- Lower half of a pull rod in a clamp drive. It pulls an upper stud down through a stack of disc springs, so the rod can give.
- Datum: the crank pin's axis; lengths run along the rod.
- Pin: 50 mm, in a bush 56 mm outside and 35 mm long.
- Stud: 24 mm, on the rod's centreline. Its collar rests on this part 484 mm from the datum; its lower end is at 262 mm.
- Springs: 80 mm in diameter. Their upper plate, also 80 mm, bears on this part at 424 mm; a 4 mm chamfer leaves it a face of 72 mm, clear of the corners' radii. Plate, springs, seat and two nuts take 156 mm below that, and go in from the side.
- Load: 67.5 kN of pull at each stroke.
- 120 a year.

The springs must sit in line with the pull, so the part is a yoke round them: an eye, a shank, two limbs and a crossbar. It is cut from one piece of C45 plate, milled to 35 mm to match the bush. One piece avoids welds in a part that is loaded at every stroke.

- Eye: 90 mm outside, 56 mm bore; 67.5 kN over 34 x 35 mm gives 57 MPa.
- Window: 90 mm wide, from 235 to 424 mm. The springs have 5 mm at each side, and the stud's end has 27 mm below it.
- Limbs: 18 x 35 mm each, 54 MPa.
- Crossbar: 60 mm deep, since the 24.5 mm stud hole leaves only 10.5 mm of its thickness. Treated as simply supported, it sees about 180 MPa.

Large radii lead the 50 mm shank into the 126 mm yoke, and the window's corners have 9 mm radii.

The model, in build123d:

```python
"""Lower rod eye. Its yoke pulls the stud down through the springs, so that one crank angle grips any sheet."""

from build123d import *

LEFT = (-1, 0, 0)
RIGHT = (1, 0, 0)
REAR = (0, 1, 0)
UP = (0, 0, 1)
CUT = Mode.SUBTRACT
STANDING = (Align.CENTER, Align.CENTER, Align.MIN)
LEAD_IN = 1
ROD_T = 35
EYE_D = 90
EYE_BORE = 56
LOWER_EYE_LONG = 484
ROD_W = 50
YOKE_W, YOKE_FLARE, YOKE_WINDOW, YOKE_FOOT, YOKE_SEAT, YOKE_R = 126, (160, 225), 90, 235, 424, 9  # flare, foot and seat lie along the rod from the crank pin
STUD_BORE = 24.5


def facing(at, way, across=None):
    """The place whose z points along way, and whose x points across."""
    way, across = Vector(way).normalized(), Vector(across or (REAR if abs(way[0]) == 1 else RIGHT))
    return Location(Plane(at, across - way * across.dot(way), way))


def pegs(points, way, d, length, mode=Mode.ADD):
    with Locations(*[facing(p, way) for p in points]):
        Cylinder(d / 2, length, align=STANDING, mode=mode)


def holes(points, way, d, depth):
    pegs(points, way, d, depth, CUT)


def lead_ins(points, way, d):
    with Locations(*[facing(p, way) for p in points]):
        Cone(d / 2 + LEAD_IN, d / 2, LEAD_IN, align=STANDING, mode=CUT)


def bored(points, way, d, length):
    """Seats right through, with a lead-in at both mouths."""
    holes(points, way, d, length)
    lead_ins(points, way, d)
    lead_ins([Vector(p) + Vector(way) * length for p in points], tuple(-Vector(way)), d)


def outline(corners):
    """A closed outline through (u, v) or (u, v, corner radius)."""
    points = [c[:2] for c in corners]
    if sum(a[0] * b[1] - a[1] * b[0] for a, b in zip(points, points[1:] + points[:1])) < 0:
        points.reverse()
    with BuildSketch() as sketch:
        Polygon(*points, align=None)
        for corner in corners:
            if len(corner) == 3:
                fillet(sketch.vertices().sort_by_distance((*corner[:2], 0))[0], corner[2])
    return sketch.sketch


def oblong(u0, u1, v0, v1, r=0):
    return outline([(u, v, r) if r else (u, v) for u, v in ((u0, v0), (u1, v0), (u1, v1), (u0, v1))])


def along_z(section, z0, z1, mode=Mode.ADD):
    """A section in (x, y)."""
    extrude(Plane.XY.offset(z0) * section, z1 - z0, dir=UP, mode=mode)


def rod_outline(half, wide=ROD_W):
    """The eye, and along +x a shank through these corners and their mirror images."""
    with BuildSketch() as shape:
        Circle(EYE_D / 2)
        add(outline([(0, wide / 2), *half, *[(p[0], -p[1], *p[2:]) for p in reversed(half)], (0, -wide / 2)]))
        fillet(shape.vertices().filter_by_position(Axis.X, 1, EYE_D / 2), 30)
    return shape.sketch


def yoke_outline():
    return rod_outline([(YOKE_FLARE[0], ROD_W / 2, 60), (YOKE_FLARE[1], YOKE_W / 2, 60), (LOWER_EYE_LONG, YOKE_W / 2, 20)])


def yoke_window(stock=0):
    return oblong(YOKE_FOOT + stock, YOKE_SEAT - stock, stock - YOKE_WINDOW / 2, YOKE_WINDOW / 2 - stock, YOKE_R)


with BuildPart() as part:
    along_z(yoke_outline(), -ROD_T / 2, ROD_T / 2)
    bored([(0, 0, -ROD_T / 2)], UP, EYE_BORE, ROD_T)
    along_z(yoke_window(), -ROD_T / 2, ROD_T / 2, CUT)
    holes([(LOWER_EYE_LONG, 0, 0)], LEFT, STUD_BORE, LOWER_EYE_LONG - YOKE_SEAT)
    lead_ins([(LOWER_EYE_LONG, 0, 0)], LEFT, STUD_BORE)

result = part.part
```
